Nose and touch bumper of a cleaning robot. Datum: floor under its middle, x right, y aft, z up. It moves 25 mm aft when touched, at any height from z 25 to 275, with up to 535 N.

- Steel beam, face at y −383, M2.5 threads at x ±180.5, z 84 and 109.
- Steel horns behind its top: x ±172, z 262, ends at y −351.
- Light strip outside, 340 × 35 × 2, centred at z 221. Behind it: a lamp board, screwed at x −120, 0, 120, z 222, y −332; and two sensors looking through at x ±143, on brackets screwed at x ±137 and ±149, z 262, y −336.5.
- Fixed waist behind: y −205 to x ±85, swept back 15 degrees to ±209. Lidar foot: 62 mm across at y −262, 104 above z 289.
- Side covers 584 mm apart outside up to z 134, leaning in to 562 at z 277; their sunk tongues reach forward to y −198.
- Brushes come out sideways along the floor: bristle tips behind y −257, blocks up to z 45 behind y −252.

Room: x ±320, y −430. 1,500 a year.

It takes knocks daily and needs bosses, seats and a smooth face in one piece. That calls for injection moulding, in PC-ABS for toughness, with 3 mm walls.

The lower face runs from z 18 to 134. Above it the front sweeps back to z 240, where the light strip lies sheltered in a recess 1.5 mm deep. A brow then comes forward again to z 277, so a shelf edge up there is felt too, and the horns back it.

Four bosses reach the beam. Their holes are slots of 2.9 × 3.8 mm, because the moulding's shrinkage varies over the 361 mm between them. Four openings behind the strip serve lamps and sensors; cored bosses take thread-forming screws.

The top is cut out round waist and lidar foot with the 25 mm stroke added. The side edges rise over the brushes: to z 48 at y −252, where the blocks begin, and above z 50 behind y −250. The tool opens along y: sides have 1 degree of draft, and edges where its halves shut on each other lean 3.5.

CAD program (CadQuery, mm):

```python
"""Front cover."""

import math
import cadquery as cq


def polar(radius, angle):
    return radius * math.cos(math.radians(angle)), radius * math.sin(math.radians(angle))


def grid(width, depth, x=0, y=0):
    return [(x + i * width / 2, y + j * depth / 2) for i in SIDES for j in SIDES]


def mirrored(half):
    """A symmetric outline from its right half."""
    return [*half, *[(-p[0], *p[1:]) for p in reversed(half) if p[0]]]


def oblong(width, height, radius, x=0, y=0):
    return [(x + i * width / 2, y + j * height / 2, radius) for i, j in ((1, -1), (1, 1), (-1, 1), (-1, -1))]


UP = cq.Vector(0, 0, 1)
RIGHT = (1, 0, 0)
FORE = (0, -1, 0)
AFT = (0, 1, 0)
SIDES = (-1, 1)
CLEAR = {2.2: 2.5, 2.5: 2.9, 2.9: 3.4, 3: 3.4, 4: 4.5, 4.2: 4.8, 5: 5.5, 6: 6.6, 8: 9, 10: 11}  # clearance holes, ISO 273
PILOT = {2.2: 1.7, 2.9: 2.3, 4.2: 3.3}  # cored holes for thread-forming screws
WALL = 3
SEAM = 0.6
PLAN_DRAFT, SHUT_OFF = 1, 3.5  # draft of the sides, and of edges where the mould's halves shut on each other
COVE = WALL / 2  # radius of the corners between walls
SKIRT_Z = 18
BUMPER_TOP = 134
BROW_Z = 240
BROW_TOP = 277
BASE_TOP = 289
BASE_HALF = 293
BUMPER_HALF = 291.5
FLANK_LEAN = 4.2
SILL_LEAN = 0.75
FLANK = {z: BUMPER_HALF - (z - BUMPER_TOP) * math.tan(math.radians(FLANK_LEAN if z > BUMPER_TOP else SILL_LEAN)) for z in range(320)}  # half width by height
NOSE_Y = -405
NOSE_SEAM = -193
BUMPER_TRAVEL = 25
NOSE_ROWS = [(SKIRT_Z, 290, NOSE_Y + 3, 1500, 47), (23, BASE_HALF, NOSE_Y, 1500, 50), (BUMPER_TOP, BUMPER_HALF, NOSE_Y + 1, 1500, 50),
             (150, FLANK[150], -386, 1400, 56), (172, FLANK[172], -369, 1300, 62), (202, FLANK[202], -356, 1200, 67), (BROW_Z, FLANK[BROW_Z], -351, 1200, 70),
             (248, FLANK[248], -367, 1300, 60), (BROW_TOP, FLANK[BROW_TOP], -365, 1300, 60), (292, 268, -346, 1280, 50)]
NOSE_CREASES, BROW_COVE = (23, BUMPER_TOP, BROW_Z, 248, BROW_TOP), 2
FRONT_Y = -290  # edges along the front and its corners have their middles ahead of it, edges along the flanks behind it
ABOVE_NOSE = [(NOSE_SEAM - 300, BASE_TOP - 3), (NOSE_SEAM + 100, BASE_TOP + 1), (NOSE_SEAM + 100, 320), (NOSE_SEAM - 300, 320)]
SILL_Z = 54  # the brushes slide out under it
HEM_Y, ARCH_YS, EDGE_RISE = -364, (-267, -255), math.tan(math.radians(SHUT_OFF))  # behind its corners the front cover's lower edge rises toward the seam
BRUSH_ARCH = [(HEM_Y, -60), (HEM_Y, SKIRT_Z), (ARCH_YS[0], SKIRT_Z + (ARCH_YS[0] - HEM_Y) * EDGE_RISE), (ARCH_YS[1], SILL_Z - 2, 25),
              (NOSE_SEAM + 10, SILL_Z - 2 + (NOSE_SEAM + 10 - ARCH_YS[1]) * EDGE_RISE), (NOSE_SEAM + 10, -60)]
BROW_MARKS = [oblong(9, 3, 1.4, x, 279.5) for x in (-232, -128, 128, 232)]
LENS = mirrored([(170, 204, 13), (170, 239, 3)])
LENS_PANES = [(-143, 26, 27), (-60, 106, 22), (60, 106, 22), (143, 26, 27)]  # x, width and height of the openings behind the lens
LAMP_Y = -332
LAMP_Z = 222
LAMP_HOLES = [(-120, 0), (0, 0), (120, 0)]
BUMPER_HOLES, BUMPER_SEAT = grid(361, 25, 0, 96.5), -392.3
BUMPER_WELL, BUMPER_SLOT = 5.6, (3.8, CLEAR[2.5])  # the screws' wells and slots leave 0.9 for the cover's shrinkage
BEAM_Y = -383
WAIST_HALF = 209.5
WAIST_PANEL = 85.5
WAIST_FRONT, WAIST_SWEEP = -205, 15
LIDAR_Y = -262
PLINTH_D = 104
PLINTH_NECK = 62
LOOK_AT = (143, -330, 229)
LOOK_DOWN = 30
LOOK_POST, LOOK_HOLES = (24, 13, 268), [(-6, 262), (6, 262)]  # the post's width, its length each side of the sensor, and its top; its screws in the brow
WING = 36


def across(y):
    """Sketch in x and z; it extrudes forward."""
    return cq.Plane((0, y, 0), RIGHT, FORE)


def lengthwise(x):
    """Sketch in y and z; it extrudes to the right."""
    return cq.Plane((x, 0, 0), AFT, RIGHT)


def outline(plane, corners, inset=0):
    """A wire on a plane through corners (u, v) or (u, v, radius), its edges moved in by inset."""
    points = [cq.Vector(*c[:2]) for c in corners]
    hand = math.copysign(1, sum(a.cross(b).z for a, b in zip(points, points[1:] + points[:1])))
    turns = []
    for k, corner in enumerate(corners):
        a, b = (points[k] - points[k - 1]).normalized(), (points[(k + 1) % len(points)] - points[k]).normalized()
        tip = points[k] + UP.cross(a + b) * (hand * inset / (1 + a.dot(b)))
        bend = math.atan2(a.cross(b).z, a.dot(b))
        radius = max(corner[2] - inset * math.copysign(1, bend * hand), 0.3) if len(corner) > 2 and corner[2] else 0
        reach = radius * math.tan(abs(bend) / 2)
        turns.append((tip - a * reach, tip + (b - a).normalized() * (radius / math.cos(bend / 2) - radius) if radius else None, tip + b * reach))
    edges = []
    for (start, middle, end), following in zip(turns, turns[1:] + turns[:1]):
        if middle is not None:
            edges.append(cq.Edge.makeThreePointArc(start, middle, end))
        if (following[0] - end).Length > 1e-6:
            edges.append(cq.Edge.makeLine(end, following[0]))
    return cq.Wire.assembleEdges(edges).moved(cq.Location(plane))


def prism(plane, corners, depth, inset=0):
    """Extrudes an outline from a sketch plane."""
    return cq.Workplane(plane).newObject([outline(plane, corners, inset)]).toPending().extrude(depth)


def pegs(points, d, start, end, draft):
    """Cones at points (x, z) that narrow by the draft angle from y = start toward y = end."""
    length = abs(end - start)
    small = d / 2 - length * math.tan(math.radians(draft))
    way = cq.Vector(*(AFT if end > start else FORE))
    cones = [cq.Solid.makeCone(d / 2, small, length, cq.Vector(x, start, z), way) for x, z in points]
    return cq.Workplane(obj=cq.Compound.makeCompound(cones))


def screw_bosses(body, points, screw, seat, inside):
    """Adds cored bosses that start at y = seat and run on into the wall round the room inside."""
    bosses = inside.intersect(pegs(points, 2.1 * screw, seat, seat - 60, -0.6))
    return body.union(bosses).cut(pegs(points, PILOT[screw], seat + 0.1, seat - 3.1 * screw, 0.6))


def plan(z, half, tip, bow, corner, seam, past):
    """One end of a cover from above: a bow, two round corners, and drafted sides that run past the seam."""
    way, depth = math.copysign(1, tip - seam), abs(tip - seam)
    normal, centre = cq.Vector(*polar(1, PLAN_DRAFT)), cq.Vector(0, depth - bow)
    along = UP.cross(normal)
    foot = cq.Vector(half, 0) - normal * corner - centre
    hub = centre + foot + along * (math.sqrt((bow - corner) ** 2 - foot.dot(normal) ** 2) - foot.dot(along))
    outward = (hub - centre).normalized()
    right = [cq.Vector(half, 0) - along * past, hub + normal * corner, hub + (normal + outward).normalized() * corner, hub + outward * corner]
    a, b, c, d, e, f, g, h = [cq.Vector(s * p.x, seam + way * p.y, z) for s in (1, -1) for p in right[::s]]
    return cq.Wire.assembleEdges([
        cq.Edge.makeLine(a, b),
        cq.Edge.makeThreePointArc(b, c, d),
        cq.Edge.makeThreePointArc(d, cq.Vector(0, tip, z), e),
        cq.Edge.makeThreePointArc(e, f, g),
        cq.Edge.makeLine(g, h),
        cq.Edge.makeLine(h, a),
    ])


def end_skin(rows, creases, seam, inset=0, past=0):
    """A solid through rows, smooth between its creases. With inset it is the room inside, and runs out at the top and bottom."""
    way, wires = math.copysign(1, rows[0][2] - seam), []
    steps = [cq.Vector(way * (b[2] - a[2]), b[0] - a[0]).normalized() for a, b in zip(rows, rows[1:])]
    for k, (z, half, tip, bow, corner) in enumerate(rows):
        low, high = max(k - 1, 0), min(k, len(steps) - 1)
        shift = UP.cross(steps[low] + steps[high]) * (inset / (1 + steps[low].dot(steps[high])))
        if low == high:
            shift = shift + steps[low] * (((1 if k else -1) * abs(inset) / 3 - shift.y) / steps[low].y)
        lean = min(((rows[i + 1][1] - rows[i][1]) / (rows[i + 1][0] - rows[i][0]) for i in (low, high)), key=abs)
        wires.append(plan(z + shift.y, half + lean * shift.y - inset * math.hypot(1, lean), tip + way * shift.x, bow - inset, corner - inset, seam, past))
    stops = [0, *[k for k, row in enumerate(rows) if row[0] in creases], len(rows) - 1]
    faces = [cq.Face.makeFromWires(wires[0]), cq.Face.makeFromWires(wires[-1])]
    for first, last in zip(stops, stops[1:]):
        band = cq.Solid.makeLoft(wires[first:last + 1], last - first == 1)
        faces += [face for face in band.Faces() if face.BoundingBox().zlen > 1]  # without the band's flat ends
    return cq.Solid.makeSolid(cq.Shell.makeShell(faces))


def nose_skin(inset=0, past=0):
    skin = cq.Workplane(obj=end_skin(NOSE_ROWS, NOSE_CREASES, NOSE_SEAM, inset, past))
    return skin.cut(prism(lengthwise(-320), ABOVE_NOSE, 640, -inset))


def layer(corners, inner, inset=0):
    """What lies outside a skin, inside an outline on the front."""
    return prism(across(-300), corners, 120, inset).cut(inner)


def brow_hollow(edge):
    """The hollow under the brow, along the front and round its corners."""
    middle = edge.Center()
    return abs(middle.z - BROW_Z) < 0.5 and middle.y < FRONT_Y


def room_ridge(edge):
    """The room's ridges: all round at the skirt and the top, only along the front and its corners between them."""
    middle = edge.Center()
    if edge.BoundingBox().zlen > 2 or middle.y > NOSE_SEAM or middle.z < SKIRT_Z:
        return False
    if middle.z < 30 or middle.z > 260:
        return True
    return middle.y < FRONT_Y and not BROW_Z < middle.z < BROW_Z + 5


def waist_notch(body, height=30):
    """The front cover's cut-out round the waist and the lidar's plinth, with room for its stroke."""
    ahead = cq.Plane((0, -BUMPER_TRAVEL, BROW_TOP), RIGHT, (0, 0, 1))
    x, y = WAIST_HALF, WAIST_FRONT + (WAIST_HALF - WAIST_PANEL) * math.tan(math.radians(WAIST_SWEEP))
    waist = mirrored([(WAIST_PANEL, WAIST_FRONT), (x, y), (x + WING * EDGE_RISE, y + WING)])
    plinth = mirrored([(36, LIDAR_Y - PLINTH_NECK / 2 - 2, 12), (PLINTH_D / 2 + 1, LIDAR_Y - 20, 20), (PLINTH_D / 2 + 1 + (WAIST_FRONT - LIDAR_Y + 20) * EDGE_RISE, WAIST_FRONT)])
    return body.cut(prism(ahead, waist, height, -2)).cut(prism(ahead, plinth, height))


LOOK_SEAT = LOOK_AT[1] - LOOK_POST[1] * math.sin(math.radians(LOOK_DOWN))
LOOK_SCREWS = [(side * LOOK_AT[0] + x, z) for side in SIDES for x, z in LOOK_HOLES]

# the wall, and the bumper's bosses in it
mid_skin = nose_skin(WALL / 2)
room = nose_skin(WALL, 2).edges().filter(room_ridge).fillet(COVE)
cover = nose_skin().edges().filter(brow_hollow).fillet(BROW_COVE).cut(room)
cover = cover.union(mid_skin.intersect(pegs(BUMPER_HOLES, 8, BEAM_Y, BEAM_Y - 30, -1)))

# the lens's recess, the marks on the brow and the openings behind the lens
cover = cover.cut(layer(LENS, mid_skin, -SEAM))
mark_skin = nose_skin(WALL / 4)
for mark in BROW_MARKS:
    cover = cover.cut(layer(mark, mark_skin))
for x, width, height in LENS_PANES:
    pane = oblong(width, height, 3, x, LAMP_Z)
    far = -40 * math.tan(math.radians(1))
    cover = cover.cut(cq.Workplane(obj=cq.Solid.makeLoft([outline(across(LAMP_Y), pane), outline(across(LAMP_Y - 40), pane, far)], True)))

# screws
inside = nose_skin(WALL - 0.5)
cover = screw_bosses(cover, LOOK_SCREWS, 2.9, LOOK_SEAT, inside)
cover = screw_bosses(cover, [(x, LAMP_Z) for x, _ in LAMP_HOLES], 2.9, LAMP_Y, inside)
cover = cover.cut(pegs(BUMPER_HOLES, BUMPER_WELL, BUMPER_SEAT, BUMPER_SEAT - 10, -1))
cover = cover.cut(cq.Workplane(across(BUMPER_SEAT)).pushPoints(BUMPER_HOLES).slot2D(*BUMPER_SLOT).extrude(-12))

cover = waist_notch(cover)
cover = cover.cut(prism(lengthwise(-320), BRUSH_ARCH, 640))

result = cover
```
